The front of the cabinet needs a light grey plinth below its two lower doors. It lets in cooling air, gives the door seals a surface to close on, and anchors the stays that stop the doors. We make 600 cabinets a year, 1000 mm wide, for indoor use.

Take x from the left, y back from the posts' front faces, z from the ground.

- Fixing: M6 screws at x 50 and 950, z 56, on spacers that end at y -23.
- Posts: x 0-40, 590-640 and 960-1000.
- Doors: faces at y -25, lower edges at z 112. Their seals press on the plane y 0 from z 114 to 121, also between the posts.
- Stays: one screw each at x 225 and 775, y 30, seat z 130, 5.5 thread-forming. With 100 N on its edge, the wider door pulls its stay with 100 x 606 / 87 = 700 N, 400 N of it forward.

Openings must meet IP40; a 0.9 mm mesh may be bonded behind them.

Three jobs at three depths come out of one sheet: a face level with the doors, a sill in the plane of the posts, and two lugs behind it. It is 2 mm DC01 steel, punched face up so that the burrs lie at the back, folded and powder coated to match the doors.

- The pan is 992 x 100 mm and 25 deep, and sits on the spacers. Its four relieved corners each leave a 2 x 2 mm hole, which would let a 1 mm wire in and miss IP40, so after coating they are filled with sealant from behind.
- Its upper flange turns up 18 mm at the back, in two lengths that fit between the posts. The sill reaches z 124, 3 mm above the seals. Each of its four ends leaves a 2 mm gap to the post, open below the seal, and a 5 mm notch in the flange beside it. Left open, they let a 1 mm wire pass and miss IP40, so after coating a self-adhesive pad of soft closed-cell foam, 8 x 8 mm and 15 mm long, is stuck on the flange over each gap and notch. It laps the notch by 5 mm at either side and 3 mm in front, and fills the 8 mm from the flange up to the seal. The closed door's lower flange, which ends at y -5, squeezes the pad's top by 3 mm against sill and post.
- Out of the sill rise two lugs, 120 mm wide and folded back to y 42, with the stays' pilots. The forward pull acts about 27 mm above the flange: 400 x 27 / (120 x 2² / 6) = 135 MPa, counting only the lug's own width.
- 92 slots of 3.5 x 26 mm open 8400 mm². They are too wide for IP40 by themselves, so plain sheet is left round the field for bonding the mesh. That is 56% open, and leaves 4700 mm² for air.

CAD program (CadQuery, mm):

```python
"""Plinth strip."""

import cadquery as cq

W = 1000
T = 2
PAN_GAP, RELIEF = 0.4, 5  # between two flanges at the pan's corner; beside a fold that stops short
PILOT = 4.4
WEB = 50
FLANGE = 40
GRID_LINE = 30
DIVIDER_X = 590
FACE = -25
DOOR_EDGE = 4
PLINTH_Z = (6, 106)
VENT_SLOT = (3.5, 26)
VENT_PITCH = 8
PLINTH_VENT = 730
PLINTH_SCREWS = [(50, 56), (W - 50, 56)]
SILL = 18
STAY_POST = (225, GRID_LINE)
SILL_LUG, SILL_LUG_Z = (120, 42), 130  # the plinth carries the stays of the two doors above it

length, height, depth = W - 2 * DOOR_EDGE, PLINTH_Z[1] - PLINTH_Z[0], -FACE
middle = sum(PLINTH_Z) / 2


def channel(plane, width, run):
    """A sheet on the front face with two opposite edges folded back from it."""
    w = width / 2
    return (
        cq.Workplane(plane, origin=(W / 2, FACE, middle))
        .moveTo(-w, depth)
        .vLineTo(2 * T)
        .tangentArcPoint((2 * T, -2 * T))
        .hLineTo(w - 2 * T)
        .tangentArcPoint((2 * T, 2 * T))
        .vLineTo(depth)
        .hLine(-T)
        .vLineTo(2 * T)
        .tangentArcPoint((-T, -T))
        .hLineTo(-w + 2 * T)
        .tangentArcPoint((-T, T))
        .vLineTo(depth)
        .close()
        .extrude(run / 2, both=True)
    )


def sill(left, right):
    """The flange turned up behind the doors' edges"""
    return (
        cq.Workplane("YZ", origin=(left, 0, PLINTH_Z[1]))
        .moveTo(-3 * T, -T)
        .hLineTo(-T)
        .tangentArcPoint((2 * T, 2 * T))
        .vLineTo(SILL)
        .hLine(-T)
        .vLineTo(T)
        .tangentArcPoint((-T, -T))
        .hLineTo(-3 * T)
        .close()
        .extrude(right - left)
    )


def lug(x):
    """A tab folded back from the top of the sill, under a stay."""
    wide, deep = SILL_LUG
    foot = PLINTH_Z[1] + SILL - SILL_LUG_Z
    return (
        cq.Workplane("YZ", origin=(x, 0, SILL_LUG_Z))
        .moveTo(0, foot)
        .vLineTo(-2 * T)
        .tangentArcPoint((2 * T, 2 * T))
        .hLineTo(deep)
        .vLine(-T)
        .hLineTo(2 * T)
        .tangentArcPoint((-T, -T))
        .vLineTo(foot)
        .close()
        .extrude(wide / 2, both=True)
    )


# A pan with its four edges folded back, and relieved corners, which sealant fills
back = cq.Workplane("XZ", origin=(W / 2, 0, middle))
sides = (
    back.pushPoints([(-(length - T) / 2, 0), ((length - T) / 2, 0)])
    .rect(T, height)
    .extrude(depth - 2 * T)
)
flanges = (
    back.pushPoints([(0, -(height - T) / 2), (0, (height - T) / 2)])
    .rect(length - 2 * (T + PAN_GAP), T)
    .extrude(depth - 2 * T)
)
strip = (
    channel("XY", length, height - 4 * T)
    .union(channel("ZY", height, length - 4 * T))
    .union(sides)
    .union(flanges)
)

# Sills between the posts; a foam pad closes the gap and notch at each end
for left, right in [(FLANGE + T, DIVIDER_X - T), (DIVIDER_X + WEB + T, W - FLANGE - T)]:
    relief = (
        cq.Workplane("XY")
        .box(right - left + 2 * RELIEF, RELIEF, T, centered=False)
        .translate((left - RELIEF, -RELIEF, PLINTH_Z[1] - T))
    )
    strip = strip.cut(relief).union(sill(left, right))

# Vents and screw holes through the front
vents = (
    cq.Workplane("XZ", origin=(W / 2, FACE, middle))
    .rarray(VENT_PITCH, 1, PLINTH_VENT // VENT_PITCH + 1, 1)
    .rect(*VENT_SLOT)
    .extrude(-T)
)
screws = (
    cq.Workplane("XZ", origin=(0, FACE, 0))
    .pushPoints(PLINTH_SCREWS)
    .circle(6.6 / 2)
    .extrude(-T)
)
strip = strip.cut(vents).cut(screws)

posts = [STAY_POST, (W - STAY_POST[0], STAY_POST[1])]
for x, _ in posts:
    strip = strip.union(lug(x))
pilots = (
    cq.Workplane("XY", origin=(0, 0, SILL_LUG_Z))
    .pushPoints(posts)
    .circle(PILOT / 2)
    .extrude(-T)
)

result = strip.cut(pilots)
```
